- Fixed axle for one wheel of a pool robot; the wheel turns on it at 28 rpm under water.
- Datum: the middle plane of the tyre, outward positive, in mm.
- Chassis boss: plastic, bore 12.92, from −53 (inner face, reachable from inside) to −21.8.
- Wheel bushes for a 12 mm journal, from −21.5 to −13 and from 3 to 11.5.
- Outside them come a washer, 12.1 × 18 × 1.5, at 11.8, and an E-clip DIN 6799 size 10 at 13.4.
- A hub cap leaves room up to 19.5.
- Load: 100 N across the axle at 0, when the robot, full of water, is dragged over the pool's edge on two wheels. Side knocks pull the wheel outward.
- Chlorinated and salt water, no maintenance.
- 120,000 a year.

At 120,000 a year a headed pin beats a turned one: the head is upset, and the knurl and clip groove are rolled, with hardly any waste. Stainless 316 suits pool water.

The axle goes in from inside the chassis. A 20 mm head, 3 mm thick, stops against the boss's inner face, so no outward pull can draw it through. The seat is 13 mm across in the 12.92 mm bore and gets a knurl against turning. The journal is 12 mm, so it slips through the bore before the seat bites.

Bending is worst where the journal leaves the seat, 22.3 mm from the load: 100 × 22.3 / 170 mm³ = 13 MPa. That leaves a large margin for knocks. The 12 mm serves the plain bushes more than the strength.

The groove is 10 mm across and 1.25 mm wide. The axle ends at 17, inside the cap.

The model, in CadQuery:

```python
"""Stub axle."""

import cadquery as cq

AXLE_HEAD_AT, AXLE_BOSS_END = -53, -21.8
AXLE_D, AXLE_SEAT_D, AXLE_HEAD = 12, 13, (20, 3)  # the knurled seat is drawn into its boss from inside, up to the head
AXLE_END = 17
AXLE_CLIP_AT = 13.4
LEAD_IN = 0.4
AXLE_GROOVE = 10
AXLE_CLIP_T = 1.2

AXLE_STEPS = [(AXLE_HEAD[0], AXLE_HEAD_AT - AXLE_HEAD[1], AXLE_HEAD_AT), (AXLE_SEAT_D, AXLE_HEAD_AT, AXLE_BOSS_END - 0.5), (AXLE_D, AXLE_BOSS_END - 0.5, AXLE_END)]
AXLE_CLIP_GROOVE = (AXLE_GROOVE, AXLE_CLIP_AT, AXLE_CLIP_AT + AXLE_CLIP_T + 0.05)

head, seat, shaft = (
    cq.Workplane("XY", origin=(0, 0, a)).circle(d / 2).extrude(b - a)
    for d, a, b in AXLE_STEPS
)

# each outside corner has its lead-in
axle = (
    head.faces("<Z or >Z").edges().chamfer(LEAD_IN)
    .union(seat.faces(">Z").edges().chamfer(LEAD_IN))
    .union(shaft.faces(">Z").edges().chamfer(LEAD_IN))
)

groove_d, groove_from, groove_to = AXLE_CLIP_GROOVE
groove = (
    cq.Workplane("XY", origin=(0, 0, groove_from))
    .circle(AXLE_D / 2 + 1)
    .circle(groove_d / 2)
    .extrude(groove_to - groove_from)
)

result = axle.cut(groove)
```
